- The live male contact of a solar module's plug, fixed to the end of its cable.
- Datum: the seat, the rear face of a wall in the plastic housing. The wall has a 4.2 mm hole, and the mating face is 25 mm in front of it.
- The contact must be 4.0 mm across. Its tip must stay at least 10 mm behind the mating face, away from fingers.
- The partner's socket reaches to 15.5 mm behind that face; overlap it by at least 4 mm, before any play is taken up.
- The contact is pushed in from the rear, through four plastic fingers that can open to 6.7 mm. They spring back to 5.6 mm, with tips 2.3 mm behind the seat, and must hold it against a 20 N push. Towards the tips their bore narrows from 6.3 to 5.6 mm over the last 3 mm.
- Cable: 4 mm² stranded copper, 2.6 mm across.
- Up to 18 A, −40 to 85 °C. Needed: 1,000,000 a year.

The tip has a narrow window: 10 mm or more from the face, yet 4 mm into the socket. A front end 14 mm long puts it 11 mm deep with 4.5 mm of overlap. An 0.8 mm taper down to 3.2 mm starts it into the partner's spring.

Behind the seat is a 6.5 mm collar, 2 mm long. It passes the opened fingers, and its square rear face then catches on them with 0.3 mm of play. The front edge is tapered over 1.2 mm to spread the fingers on the way in.

The rear barrel is 4.4 mm across with a 3.0 mm bore, 7 mm deep, which takes the strands freely before crimping. Its 8 mm² of wall is twice the cable's section.

ETP copper, tinned, carries the current and crimps softly. A million a year favours cold heading over turning, which would waste copper round the collar. The collar needs less than one diameter of 4.4 mm blank, so it upsets easily. Forming hardens the copper, so the barrel is annealed before tinning, to be soft again for the crimp.

The part in build123d (millimetres):

```python
"""Pin."""

from build123d import *

BORE_L = 23
PIN_D = 4
PLUG_WALL = 2
PIN_SEAT = -BORE_L - PLUG_WALL
COLLAR_D, COLLAR_L, LEAD_IN, CRIMP_D, CRIMP_BORE, CRIMP_L = 6.5, 2, 1.2, 4.4, 3, 8
PIN_LIP = 11
PIN_NOSE = 0.8
SOCKET_D = 5.9
PIN_L = -PIN_LIP - PIN_SEAT
CRIMP_END = -COLLAR_L - CRIMP_L  # the barrel is drawn round, as before crimping
CONTACT_REAR = [(SOCKET_D, 0), (COLLAR_D, -LEAD_IN), (COLLAR_D, -COLLAR_L), (CRIMP_D, -COLLAR_L), (CRIMP_D, CRIMP_END),
                (CRIMP_BORE, CRIMP_END), (CRIMP_BORE, -COLLAR_L - 1), (0, -COLLAR_L - 1)]
PIN = [(0, PIN_L), (PIN_D - PIN_NOSE, PIN_L), (PIN_D, PIN_L - PIN_NOSE), (PIN_D, 0), *CONTACT_REAR]
profile = PIN

with BuildPart() as part:
    with BuildSketch(Plane.XZ):
        Polygon(*[(d / 2, z) for d, z in profile], align=None)
    revolve(axis=Axis.Z)

result = part.part
```
